- Job: turn in place and drive a brass nut that raises and lowers a robot arm. The arm must not sink without current.
- Datum: the inner face of the drive-side bearing; distances run towards the far bearing.
- Bearings: two 686 (bore 6 mm, 5 mm wide, inner ring 8.2 mm across), with inner faces at 0 and 116.8 mm.
- Nut: 16 mm of Tr8 x 2 thread, then 14 mm bored to 8.5 mm. Its thread lies at 5 to 21 mm with the arm up and at 39.3 to 55.3 mm with the arm down.
- Drive: a coupling hub with a 6 mm bore, from -16.7 to -22.2 mm, with an M3 set screw at -19.4 mm.
- Load: up to 200 N, always towards the far bearing, and 250 N mm of torque.
- Indoors at 4 to 40 °C; 250 a year.

Holding without current rests on the thread. With a 2 mm lead on a 7 mm pitch diameter, the lead angle is atan(2 / 22) = 5.2°, so friction above about 0.09 holds the arm.

I turn the screw from 303 stainless. It cuts cleanly and needs no plating, which would upset the bearing fits.

- The thread ends at 53 mm, in a relief 4 mm long and 5.4 mm across. The lowered nut runs 2.3 mm into the relief and stops short of the plain bar beyond.
- The relief is the thinnest section under thrust: 200 / 22.9 = 9 N/mm².
- From 57 mm the 8 mm bar stays plain. Its end shoulder rests on the far bearing's inner ring and takes the thrust.
- The near shoulder stands 3.3 mm off its bearing, so the two bearings cannot clamp the screw between them. So wide a gap does no harm, as the thrust always goes the other way.
- The seats are 6.004 mm, a light press. The drive end is 5.98 mm, to slip into the coupling, with a 7 mm flat under the set screw.
- A groove 5.4 mm across, from 0.3 to 3.3 mm, parts the thread from the near seat. The thread's root is 5.5 mm across and the seat 6.004 mm, so without this runout the tool would score the seat 0.25 mm deep. The raised nut, from 5 mm on, keeps its whole thread. The groove carries no thrust, only the torque, at 8 N/mm² of shear.

The model, in FreeCAD:

```python
"""Lead screw."""

import math

import FreeCAD as App
import Part
from FreeCAD import Vector

BLOCK_HALF = 20
LINK = 108
PIVOT_X = 71
PIVOT_Z = 253
FOOT_Z = 193
LIFT_UP, LIFT_DOWN, LEAD = 44, 20, 2  # trapezoidal thread Tr8 x 2


def spread(rise):
    """How far apart the links' ends stand when the arm has risen so far."""
    return math.sqrt(LINK**2 - (PIVOT_Z - FOOT_Z - rise) ** 2)


NUT_X = PIVOT_X - spread(0)
NUT_RANGE = [spread(0) - spread(LIFT_UP), spread(0) - spread(-LIFT_DOWN)]
BEARING_X = (NUT_X + NUT_RANGE[0] - BLOCK_HALF, PIVOT_X - 10)  # the inner faces of the two bearings
COUPLING_X = -88.5
COUPLING_LENGTH = 16
COUPLING_HUB = 5.5


def turned(*corners):
    """Revolves an outline of (radius, z) about z."""
    points = [Vector(r, 0, z) for r, z in corners]
    face = Part.Face(Part.makePolygon(points + points[:1]))
    return face.revolve(Vector(0, 0, 0), Vector(0, 0, 1), 360)


SCREW_START, SCREW_SPAN = COUPLING_X + COUPLING_LENGTH - COUPLING_HUB, BEARING_X[1] - BEARING_X[0]
DRIVE_END, THREAD_LENGTH = BEARING_X[0] - SCREW_START, 53
SCREW_FLAT = (2.5, 7 - DRIVE_END)
# From the near seat's end to the first shoulder, a groove under the thread's root keeps the threading tool off the seat
SCREW_SEAT_R, SCREW_SEAT_END, SCREW_FLOAT = 3.002, 0.3, 3.3
LEAD_SCREW = [(2.6, -DRIVE_END), (2.99, 0.4 - DRIVE_END), (2.99, -6), (SCREW_SEAT_R, -5.5), (SCREW_SEAT_R, SCREW_SEAT_END), (2.7, SCREW_SEAT_END), (2.7, SCREW_FLOAT), (3.4, SCREW_FLOAT), (4, SCREW_FLOAT + 0.6), (4, THREAD_LENGTH),
              (2.7, THREAD_LENGTH), (2.7, THREAD_LENGTH + 2 * LEAD), (4, THREAD_LENGTH + 2 * LEAD), (4, SCREW_SPAN), (SCREW_SEAT_R, SCREW_SPAN), (SCREW_SEAT_R, SCREW_SPAN + 4.6), (2.6, SCREW_SPAN + 5)]

# Tr8 x 2 from the first shoulder to the relief, drawn plain
screw = turned((0, LEAD_SCREW[0][1]), *LEAD_SCREW, (0, LEAD_SCREW[-1][1]))
flat = Part.makeBox(4 - SCREW_FLAT[0], 8, SCREW_FLAT[1] + DRIVE_END, Vector(SCREW_FLAT[0], -4, -DRIVE_END))
screw = screw.cut(flat)

result = screw
Part.show(result)
```
